- A ring round the entrance of a turning litter drum. The cat passes through it, and the drum runs on it.
- Datum: drum axis; heights count outward from y = 197 mm, where the end wall lies at the track's radius.
- Rollers: two, under the drum, on a track 283 mm across. They carry 39 N while it turns at 1 rpm, and up to 110 N at rest with the cat near the entrance.
- End wall: a 2° cone, 2.3 mm thick, that rises 0.55 mm toward a hole of 125.4 mm radius with a raw edge to be covered. A litter guard lies against its inside, across the foot of the hole. Clear opening at least 220 mm.
- Fixing: six bosses, 6.4 mm across, on a 132.5 mm radius at 40°, 100°, 160°, 220°, 280° and 340°, clockwise seen from outside. Their tops are at height 11.5 mm. They take 2.9 x 9.5 mm thread-forming screws with heads 5.5 mm across and 2.4 mm high.
- Other screw heads on the same circle stand up to 2.7 mm high and should be hidden.
- Litter dust, washing water. 30,000 a year.

One ring can line the hole, hide the screws and carry the rollers if its section is a channel. I mould it in ABS, drawn along the axis, with 2.3 mm walls, 2.5 mm round the entrance.

The inner wall reaches into the hole and leaves 245 mm clear. It ends 0.2 mm short of the end wall's inside, so that the ring doesn't press on the litter guard. The outer wall is the 283 mm track. The channel is 22 mm high, with 3.6 mm radii at its outer edges for the cat. It opens toward the drum, so the screw heads on the end wall disappear inside.

The outer wall stands 0.2 mm clear of the end wall, and the ring sits on its six bosses. Each boss enters a socket by 1.5 mm, so plastic faces share the rollers' load with the screws' shanks. The screws sit in deep counterbores and go in from outside.

The model, in FreeCAD:

```python
"""Entrance rim. A channel ring: its inner wall lines the entrance, its outer wall runs on the base's rollers. Heights count from END_Y.
Z is the drum's axis and points outward; the bosses' angles count from +X toward -Y, clockwise seen from outside."""

from math import cos, radians, sin, tan
import FreeCAD as App
import Part
from FreeCAD import Vector

DRUM_R = 239
DRUM_ARCS = ((950, 5), (260, 22), (62, 88))  # the end walls run on as 2 degree cones, for draft
END_Y = 197  # end wall, at the track's radius
WALL = 2.3
DRAFT = 0.6
CLEAR = 3.2
SINK = 6
BOSS_D, SOCKET_D, SEAT = 6.4, 9.2, 2.2  # boss with a pilot hole; boss with a counterbore; floor under a head
LIFT = 0.2  # the outer wall stands clear of the end wall
MOUNT_H, SOCKET_H = 11.5, 1.5  # top of the end wall's bosses, and how far they enter their sockets
ENTRANCE_R = 122.5
RIM_R, RIM_H = 141.5, 22  # track for the base's rollers
TIE_R = 132.5  # circle of the bosses and screws under the rim
RIM_ANGLES = (40, 100, 160, 220, 280, 340)


def polar(r, angle):
    return r * cos(radians(angle)), r * sin(radians(angle))


def profile(radius, arcs, inset):
    """Points (y, r) on a run of tangent arcs, from the crown to the start of the end wall."""
    y, r, start, points = 0, radius - inset, 0, [(0, radius - inset)]
    for size, end in arcs:
        size -= inset
        for slope in (start + (end - start) * k / 6 for k in range(1, 7)):
            points.append((y + polar(size, slope)[1] - polar(size, start)[1], r + polar(size, slope)[0] - polar(size, start)[0]))
        (y, r), start = points[-1], end
    return points


def end_wall(r, inset=0):
    """How far from the middle the drum's conical end lies at this radius."""
    y, corner = profile(DRUM_R, DRUM_ARCS, inset)[-1]
    return y + (corner - r) / tan(radians(DRUM_ARCS[-1][1]))


def peg(d, length, draft=DRAFT):
    """A round boss or core pin that is d across on z = 0 and widens down to -length; a negative draft narrows it."""
    return Part.makeCone(d / 2 + length * tan(radians(draft)), d / 2, length, Vector(0, 0, -length))


def rounded_face(corners):
    """A face on the XZ plane from corners (x, z, fillet radius)."""
    points = [Vector(x, 0, z) for x, z, _ in corners]
    bends = []
    for i, (_, _, radius) in enumerate(corners):
        p = points[i]
        u = (points[i - 1] - p).normalize()
        v = (points[(i + 1) % len(points)] - p).normalize()
        half = u.getAngle(v) / 2
        reach = radius / tan(half)
        middle = p + (u + v).normalize() * (radius / sin(half) - radius)
        bends.append((p + u * reach, middle, p + v * reach))
    edges = []
    for i, (start, middle, end) in enumerate(bends):
        edges.append(Part.LineSegment(bends[i - 1][2], start).toShape())
        if corners[i][2] > 0:
            edges.append(Part.Arc(start, middle, end).toShape())
    return Part.Face(Part.Wire(edges))


lean, back, under = RIM_H * tan(radians(DRAFT)), end_wall(ENTRANCE_R, WALL) - END_Y + 0.2, RIM_H - WALL
section = rounded_face([
    (ENTRANCE_R, back, 0),
    (ENTRANCE_R + WALL - 0.3, back, 0),
    (ENTRANCE_R + WALL + 0.2, back + 0.5, 0),
    (ENTRANCE_R + WALL + 0.2 + lean, under, 1.2),
    (RIM_R - WALL - lean, under, 1.2),
    (RIM_R - WALL, LIFT, 0),
    (RIM_R, LIFT, 0),
    (RIM_R - lean, RIM_H, 3.6),
    (ENTRANCE_R + lean + 0.05, RIM_H, 3.6),
])
rim = section.revolve(Vector(0, 0, 0), Vector(0, 0, 1), 360)

places = [polar(TIE_R, -a) for a in RIM_ANGLES]
sockets, holes = [], []
for x, y in places:
    sockets.append(peg(SOCKET_D, under + 1 - (MOUNT_H - SOCKET_H), -DRAFT).translated(Vector(x, y, under + 1)))
    holes.append(peg(SINK + 0.1, RIM_H - MOUNT_H - SEAT, -DRAFT).translated(Vector(x, y, RIM_H)))
    holes.append(Part.makeCylinder(CLEAR / 2, RIM_H, Vector(x, y, 0)))
    holes.append(peg(BOSS_D + 0.3, 2, 8).translated(Vector(x, y, MOUNT_H)))

rim = rim.fuse(sockets).removeSplitter()
result = rim.cut(holes).removeSplitter()
Part.show(result)
```
